We need the cover of a hydraulic steady rest, which supports long shafts in a lathe. It closes the body and lies flat on the lathe's bracket. Take x from the rear face, y from the slide's axis, and follow the body's outline, 1,225 by 1,460 mm. There is room for 110 mm of thickness.

- Bracket bolts, M48: x 270, y ±595 and x 1,080, y ±450.
- The front two run through hollow pivot axles, 109.98 mm across with an 8 mm lead-in. These locate the cover, clamp it to the bracket and load it sideways with 130 kN each.
- Thrust rings round the axles: 230 mm across, 25.47 mm thick, 0.47 mm proud, each held by six M16 screws on a 195 mm circle.
- A slide 210 mm high rubs on the inner face.
- Cylinder screws in the rear edge: M24, y ±130, 35 mm from the joint, 62 kN each.
- Lifting blocks: M20 screws in the top edge, around x 151 and 869.
- Wipers on the front edge, M6 screws: the slide's wiper frame at x 990, y ±57; two inner wipers, one screw each at x 1,069, y ±259, in recesses 5 mm deep; two outer wipers, three screws each, from x 1,058 at y ±711.

Oil inside, coolant outside. Ten a year.

This plate is a bearing housing, a slide guide and a mounting face at once, so flatness matters most. It is flame-cut from C45 plate, stress-relieved and then milled all over; ten a year would not pay for a casting pattern.

At 70 mm thick it leaves 23 mm of steel on each side of the M24 threads.

Each axle sits in a 110.02 mm bore that ends on a 16 mm floor with a 55 mm bolt hole. The front bolt squeezes that floor between axle and bracket. The thrust ring's recess takes the first 25 mm of the 54 mm depth and the axle's lead-in 8 mm, so 21 mm carries: 130,000/(110 × 21) = 56 MPa.

The two bores alone locate the cover. Its ten M20 screws therefore have loose 22 mm holes, with counterbores 24 mm deep that keep the heads below the bracket face. Four M20 through threads take eye bolts for the crane, or jacking screws to part the joint.

CAD program (CadQuery, mm):

```python
"""Cover. Z runs from the slide's middle plane: the joint is at -90, the bracket face at -160."""

import math

import cadquery as cq

Z = cq.Vector(0, 0, 1)
SIDES = (1, -1)
PITCH = {6: 1, 20: 2.5, 24: 3}
HEIGHT, WIDTH, GAP = 1460, 320, 180
TOP, FACE, CHEEK = HEIGHT / 2, WIDTH / 2, GAP / 2
THROAT, LIP, NOSE_LOW, NOSE_HIGH, BROW = [
    cq.Vector(x, y) for x, y in [(990, 145), (1088, 277), (1225, 358), (1225, 637), (1098, 711)]
]
PIVOT, MOUNT, MOUNT_D = (1080, 450), (270, 595), 55  # for the lathe's four M48 bolts, two through the pivots
PIVOT_FOOT = -144  # the axles stand on a shoulder in the cover, so the front bolts clamp it to the bracket
BLOCK_XS = (151, 869)
PIVOT_D = 110
SLIP = 0.02
RING_OD = 230
RING_SEAT = 25
PLATE_T = 5
OUTER_X = 1058
OUTER_H = 16
OUTER_FLAT = 21
INNER_W = 36

SLOPE = (LIP - THROAT).normalized()
SLOPE_OUT = SLOPE.cross(Z)
OUTER_W = BROW.x - OUTER_X


def xy(point):
    return point.x, point.y


def pairs(points):
    return [(x, s * y) for x, y in points for s in SIDES]


def tapped(body, at, out, heights, thread, length):
    """Threads in the rim at each (x, y) and height; out points away from the material."""
    pitch = PITCH[thread]
    core = round(thread - pitch, 1) if thread <= 12 else round(2 * (thread - pitch)) / 2
    for x, y in at:
        rim = cq.Workplane(cq.Plane(origin=(x, y, 0), xDir=(0, 0, 1), normal=out))
        body = (
            body.copyWorkplane(rim)
            .pushPoints([(z, 0) for z in heights])
            .cboreHole(core, thread, length, length + 4 * pitch)
        )
    return body


BEVEL_LOW, BEVEL_HIGH = cq.Vector(OUTER_W, 3), cq.Vector(OUTER_FLAT, OUTER_H)
BEVEL_OUT = (BEVEL_HIGH - BEVEL_LOW).cross(Z).normalized()
BEVEL_MID = (BEVEL_LOW + BEVEL_HIGH) * 0.5
BOLT_CIRCLE = [
    (PIVOT[0] + 97.5 * math.cos(math.radians(30 + 60 * k)), PIVOT[1] + 97.5 * math.sin(math.radians(30 + 60 * k)))
    for k in range(6)
]
COVER_EYES = [(170, 610), (985, 215)]  # for eye bolts and jacking screws
COVER_HOLES = [(30, 250), (70, 620), (430, 640), (825, 695), (940, 165)]
SINK = SLOPE_OUT * -PLATE_T
FRONT = [
    xy(p)
    for p in (
        THROAT, LIP - SLOPE * INNER_W, LIP - SLOPE * INNER_W + SINK, LIP + SINK, LIP, NOSE_LOW, NOSE_HIGH, BROW
    )
]
UPPER = [*FRONT, (OUTER_X, BROW.y), (OUTER_X, TOP), (0, TOP)]
OUTLINE = UPPER + [(x, -y) for x, y in reversed(UPPER)]

cover = cq.Workplane("XY", origin=(0, 0, -FACE)).polyline(OUTLINE).close().extrude(FACE - CHEEK)

# Seats for the rings and axles, and the mounting bolts
cover = (
    cover.faces(">Z").workplane(origin=(0, 0, 0))
    .pushPoints(pairs([PIVOT])).cboreHole(MOUNT_D, PIVOT_D + SLIP, -CHEEK - PIVOT_FOOT)  # G7; the two axles alone locate the cover
    .pushPoints(pairs([PIVOT])).hole(RING_OD + 0.2, RING_SEAT)
    .pushPoints(pairs([MOUNT])).hole(MOUNT_D)
)

# Screws and eyes from the outer face
cover = (
    cover.faces("<Z").workplane(origin=(0, 0, 0))
    .pushPoints(pairs(BOLT_CIRCLE)).cboreHole(17.5, 26, 17)
    .pushPoints(pairs(COVER_HOLES)).cboreHole(22, 33, 24)
    .pushPoints(pairs(COVER_EYES)).hole(20)
)

# Threads in the rim: blocks, cylinder, frame, then the inner and outer wipers
cover = tapped(cover, [(x + dx, TOP) for x in BLOCK_XS for dx in (-90, 0, 90)], (0, 1, 0), [-116], 20, 42)
cover = tapped(cover, pairs([(0, 130)]), (-1, 0, 0), [-125], 24, 46)
cover = tapped(cover, pairs([(THROAT.x, 57)]), (1, 0, 0), [-104], 6, 14)

inner = LIP - SLOPE * (INNER_W - 10) + SINK
bevel = cq.Vector(OUTER_X, BROW.y) + BEVEL_MID - BEVEL_OUT * 8
for s in SIDES:
    cover = tapped(cover, [(inner.x, s * inner.y)], (SLOPE_OUT.x, s * SLOPE_OUT.y, 0), [-126], 6, 9)
    cover = tapped(cover, [(OUTER_X + OUTER_FLAT / 2, s * BROW.y)], (0, s, 0), [-102, -151], 6, 12)
    cover = tapped(cover, [(bevel.x, s * bevel.y)], (BEVEL_OUT.x, s * BEVEL_OUT.y, 0), [-126], 6, 19)

result = cover
```
